The shell of a robot is two formed ABS halves, 4 mm thick, that butt together down its left and right sides. Behind each seam, centred 300 mm above the floor, something must join and align the halves from inside. From the robot's centre, the shell's outside is 276 mm to the side at 270 mm height and 253 mm at 430 mm. In plan it is a superellipse of exponent 2.55, with half depths of 249 and 229 mm at those heights, and each half leans in by 2° from the seam.

Lifting the shell by one half hangs about 50 N on the joint. The seam is filled and painted afterwards, so it mustn't step or open. Fit for 400 a year, one shape for both sides.

A flat strip would touch this wall only along lines: the shell slopes by about 8° here, curves, and has a slight ridge at the seam. I want an even glue line instead, because that is what pulls both halves flush. So the part copies the shell's inner face with 0.15 mm left for adhesive.

Such a surface costs nothing extra in printed nylon powder, and 400 a year don't pay for a mould. The plate is 50 mm wide, 25 mm on each half, and 110 mm high. Each half gets about 2,700 mm² of bond, so even the whole 50 N on one plate is under 0.02 MPa. The height serves alignment more than strength. The thickness is 3 mm, and the corners are rounded to 10 mm so that peeling has no sharp point to start from. It stays unpainted, as nobody sees it.

CAD program (FreeCAD, mm):

```python
"""Seam plate low."""

import math

import FreeCAD as App
import Part
from FreeCAD import Vector

BODY = [(58, 279, 247, 2.55), (72, 284, 251, 2.55), (100, 286, 253, 2.55), (180, 284, 253, 2.55), (270, 276, 249, 2.55), (430, 253, 229, 2.55),
        (620, 215, 191, 2.55), (740, 183, 163, 2.55), (830, 154, 135, 2.55), (880, 141, 118, 2.55), (940, 137, 105, 2.55),
        (1040, 139, 99, 2.55), (1130, 143, 94, 2.55), (1210, 147, 85, 2.55), (1255, 145, 76, 2.55), (1288, 126, 66, 2.45),
        (1306, 92, 57, 2.3), (1315, 62, 51, 2.1), (1321, 50, 48, 2), (1330, 47, 47, 2)]
BODY_WALL, BODY_DRAFT = 4, 2
BOND = 0.15
SEAM_PLATES, SEAM_PLATE = (300, 640, 1030), (50, 110)


def sin(angle):
    return math.sin(math.radians(angle))


def cos(angle):
    return math.cos(math.radians(angle))


def blend(rows, at):
    """The rows' values at a station, on curves that pass through them and never overshoot."""
    k = min(max(sum(r[0] <= at for r in rows) - 1, 0), len(rows) - 2)
    rate = lambda i: [(v - u) / (rows[i + 1][0] - rows[i][0]) for u, v in zip(rows[i], rows[i + 1])]
    mean = lambda a, b: [2 * p * q / (p + q) if p * q > 0 else 0 for p, q in zip(a, b)]
    start, end = mean(rate(max(k - 1, 0)), rate(k)), mean(rate(k), rate(min(k + 1, len(rows) - 2)))
    h = rows[k + 1][0] - rows[k][0]
    t = (at - rows[k][0]) / h
    if not 0 <= t <= 1:
        return [u + p * t * h for u, p in zip(rows[k], rate(k))][1:]
    return [(1 + 2 * t) * (1 - t) ** 2 * a + t * (1 - t) ** 2 * h * p + t * t * (3 - 2 * t) * b + t * t * (t - 1) * h * q
            for a, b, p, q in zip(rows[k], rows[k + 1], start, end)][1:]


def stations(rows, start, end, step):
    """Stations from start to end that lie step(station) apart, measured along the outline."""
    out = [start]
    while out[-1] < end:
        slope = max(abs(b - a) for a, b in zip(blend(rows, out[-1]), blend(rows, out[-1] + 1)))
        out.append(out[-1] + step(out[-1]) / math.hypot(1, slope))
    return [start + (s - start) * (end - start) / (out[-1] - start) for s in out]


def skin(z, turn):
    """A point of the body's outside; turn counts from the front toward +x. The sides lean in by the draft."""
    a, b, n = blend(BODY, z)
    r = (abs(sin(turn)) ** n + abs(cos(turn)) ** n) ** (-1 / n)
    depth = b * r * cos(turn)
    return Vector((a - abs(depth) * sin(BODY_DRAFT)) * r * sin(turn), -depth, z)


def normal(z, turn):
    return (skin(z, turn + 0.01) - skin(z, turn - 0.01)).cross(skin(z + 1, turn) - skin(z - 1, turn)).normalize()


def under(z, turn, depth):
    """The point at height z that lies so deep under the skin."""
    at = z
    for _ in range(8):
        at += 0.8 * (z - (skin(at, turn) - normal(at, turn) * depth).z)
    point = skin(at, turn) - normal(at, turn) * depth
    return Vector(point.x, point.y, z)


def heights(z0, z1):
    """Where the body's sections lie: closest at the hem and the neck."""
    return stations(BODY, z0, z1, lambda z: min(18, (z1 - z0) / 14, 0.13 * (z - 20), 0.13 * (1345 - z)))


def spline(points):
    curve = Part.BSplineCurve()
    curve.interpolate(Points=points, Parameters=[float(k) for k in range(len(points))])
    return curve.toShape()


def core(depth, z0, z1, start=-90, end=90):
    """All of the body that lies deeper than depth, between two heights and two turns."""
    spans = [(start, 90), (90, end)] if start < 90 < end else [(start, end)]  # the sides meet in a slight ridge
    count, middle = max(round((end - start) / 7.5), 12) // len(spans), (start + end) / 2
    heel = Vector(-sin(middle), cos(middle), 0) * 20
    wires = []
    for z in heights(z0, z1):
        arcs = [[under(z, a + (b - a) * k / count, depth) for k in range(count + 1)] for a, b in spans]
        back = Part.makePolygon([arcs[-1][-1], Vector(heel.x, heel.y, z), arcs[0][0]])
        wires.append(Part.Wire([spline(points) for points in arcs] + back.Edges))
    return Part.makeLoft(wires, True, False)


z = SEAM_PLATES[0]
width, height = SEAM_PLATE

plate = Part.makeBox(200, width, height, Vector(100, -width / 2, z - height / 2))
plate = plate.makeFillet(10, [e for e in plate.Edges if e.BoundBox.XLength > 199])
plate = plate.common(core(BODY_WALL + BOND, z - 70, z + 70, 60, 120))
result = plate.cut(core(BODY_WALL + BOND + 3, z - 70, z + 70, 60, 120))
Part.show(result)
```
